A benchtop instrument's cabinet has a removable floor of 3 mm aluminium, about 10 kg with its electrics, which is screwed on from below along both sides; this part holds the middle of its front edge, and a second one the middle of its rear edge, where a quarter of the weight, 25 N, may hang. It lies on the floor's top face, against the inside of the cabinet's 1.5 mm steel wall and between two side bars 437 mm apart, and takes an M4 screw 8 mm long that comes up through the floor midway between those bars and 10 mm from the wall. At 80 pieces a year both places should share one design, though at the rear a 6 mm drain hole, centred 40 mm to the side of the screw and 29.5 mm from the wall, has to stay open for leaked water.

One tapped hole in a bar does this job, so I saw 20 × 5 mm flat bar of S235 to 437 mm and weld it to the wall. It fills the gap between the side bars, and the M4 thread sits at its centre.

The thickness follows from the screw: 8 mm less 3 mm of floor leaves 5 mm, or 7 turns, and no tip stands up inside. The width puts the thread on the bar's middle line, 10 mm from the wall, and ends 6.5 mm short of the drain's edge.

Even if the wall gave no help and only the ends held, 25 N would bend the bar with 25 × 437/4 = 2,730 N mm. Across the hole that makes 2,730/(16 × 5²/6) = 41 MPa, which is little for this steel. It is powder-coated with the welded shell against leaks, with the thread plugged.

CAD program (build123d, mm):

```python
"""Cross sill."""

from functools import cache
from build123d import *

SHEET = 1.5
HALF_WIDTH = 250
INNER = HALF_WIDTH - SHEET
SILL_W, SILL_T, CROSS_SILL_W = 30, 5, 20
UP = (Align.CENTER, Align.CENTER, Align.MIN)


def disc(diameter, low, high, mode=Mode.ADD):
    with Locations((0, 0, low)):
        Cylinder(diameter / 2, high - low, align=UP, mode=mode)


def bore(diameter, low, high):
    disc(diameter, low, high, Mode.SUBTRACT)


def slab(size, low, high, radius=0, place=Pos(), mode=Mode.ADD):
    with BuildSketch(Plane(place * Pos(0, 0, low))) as sketch:
        RectangleRounded(*size[:2], radius) if radius else Rectangle(*size[:2])
    extrude(sketch.sketch, high - low, mode=mode)


@cache
def make_cross_sill():
    with BuildPart() as sill:
        slab((2 * (INNER - SILL_W), CROSS_SILL_W), 0, SILL_T)
        bore(4, 0, SILL_T)
    return sill.part


result = make_cross_sill()
```
